Between the two electronics bays of a quadcopter lies a deck, 500 a year, that carries a hot video unit of 44 x 38 x 15 mm and passes 18 N down from the battery above. From the board centre, nose toward -x, it rests on two metal prongs with M2 screws at (-34, ±12.5) and (-29, ±12.5) and on posts with M3 screws at (54.3, ±14.6), while four 5 mm posts stand on it with M3 screws at (-33.5, ±21.4) and (54.3, ±21.4). Boards may be mounted on a 30.5 mm square (M3) or a 20 mm square (M2), and propellers of 76.2 mm radius turn about (±79, ±107.6).

The upper posts stand within 9 mm of the supports below, so their load hardly bends the deck, and 2 mm of phenolic laminate is enough. It is routed from sheet, and insulates under the electronics.

The deck is 42 mm wide, with an ear of 4.7 mm radius at each post. Wider ears would spend propeller clearance: at the rear posts the gap is 89.7 - 76.2 - 4.7 = 8.8 mm.

Six chevron windows down the middle let air reach the video unit from below and save weight. They reach y = ±8, which leaves only 0.9 mm of laminate beside the nearest holes of the 20 mm pattern, so that pattern suits a light board only. The front edge has a shallow notch between the prongs.

The model, in build123d:

```python
"""Middle deck."""

from build123d import *

M3_CLEAR = 3.2
M2_CLEAR = 2.2
WINDOW_R = 1.2
PLATE_T = 2
STACK, SMALL_STACK = 30.5, 20
CAMERA_GAP = 29
HOOP_T = 4
HOOP_Y = (CAMERA_GAP - HOOP_T) / 2
PRONG_SCREWS = (-34, -29)
POST_XS, POST_Y, TAIL_POST_Y = (-33.5, 54.3), 21.4, 14.6
MIDDLE_ROW, MIDDLE_CHEVRON = (-25.7, 13.5, 6), (8.3, 8, 3)
DECK_Y = 21
DECK_REAR = 58.7
EAR_R, EAR_BLEND = 4.7, 12
MIDDLE_FRONT, MIDDLE_BAY = -36.6, [(-40, 10, 0), (-32.7, 8, 2), (-32.7, -8, 2), (-40, -10, 0)]


def corners_of(x, y):
    """The four corners of a rectangle about the origin: front right, front left, rear left, rear right."""
    return [(-x, y), (-x, -y), (x, -y), (x, y)]


def square(half):
    """The four corners of a square about the origin."""
    return corners_of(half, half)


def pairs(xs, y):
    """A left and a right place for each x."""
    return [(x, side * y) for x in xs for side in (-1, 1)]


def rounded(corners):
    """A face through corners (x, y, radius)."""
    turn = sum(a[0] * b[1] - a[1] * b[0] for a, b in zip(corners, corners[1:] + corners[:1]))
    with BuildSketch(mode=Mode.PRIVATE) as face:
        Polygon(*[c[:2] for c in (corners if turn > 0 else corners[::-1])], align=None)
        for x, y, r in corners:
            if r:
                fillet(face.vertices().sort_by_distance((x, y, 0))[0], r)
    return face.sketch


def chevrons(row, shape):
    """A row of windows that point toward -x."""
    (first, pitch, count), (width, half, sweep) = row, shape
    one = rounded([(x, y, WINDOW_R) for x, y in ((0, 0), (sweep, -half), (sweep + width, -half), (width, 0), (sweep + width, half), (sweep, half))])
    return Sketch([Pos(first + n * pitch, 0) * one.face() for n in range(count)])


def drill(places, d):
    """Holes through the piece in hand."""
    with Locations(*places):
        Hole(d / 2)


STACK_HOLES, SMALL_STACK_HOLES = square(STACK / 2), square(SMALL_STACK / 2)
POSTS, TAIL_POSTS = pairs(POST_XS, POST_Y), pairs(POST_XS[1:], TAIL_POST_Y)
PRONG_HOLES = pairs(PRONG_SCREWS, HOOP_Y)


def deck_plan(front, rear):
    """A deck with an ear blended in at each post; rear is the x of its rear edge's middle."""
    with BuildSketch(mode=Mode.PRIVATE) as plan:
        Polygon((front, -DECK_Y), (DECK_REAR, -DECK_Y), (rear, 0), (DECK_REAR, DECK_Y), (front, DECK_Y), align=None)
        with Locations(*POSTS):
            Circle(EAR_R)
        fillet([v for v in plan.vertices() if 1 < abs(v.Y) < DECK_Y + 0.1], EAR_BLEND)
    return plan.sketch


with BuildPart() as deck:
    with BuildSketch():
        add(deck_plan(MIDDLE_FRONT, DECK_REAR))
        add(rounded(MIDDLE_BAY), mode=Mode.SUBTRACT)
        add(chevrons(MIDDLE_ROW, MIDDLE_CHEVRON), mode=Mode.SUBTRACT)
    extrude(amount=PLATE_T)
    drill(POSTS + TAIL_POSTS + STACK_HOLES, M3_CLEAR)
    drill(PRONG_HOLES + SMALL_STACK_HOLES, M2_CLEAR)

result = deck.part
```
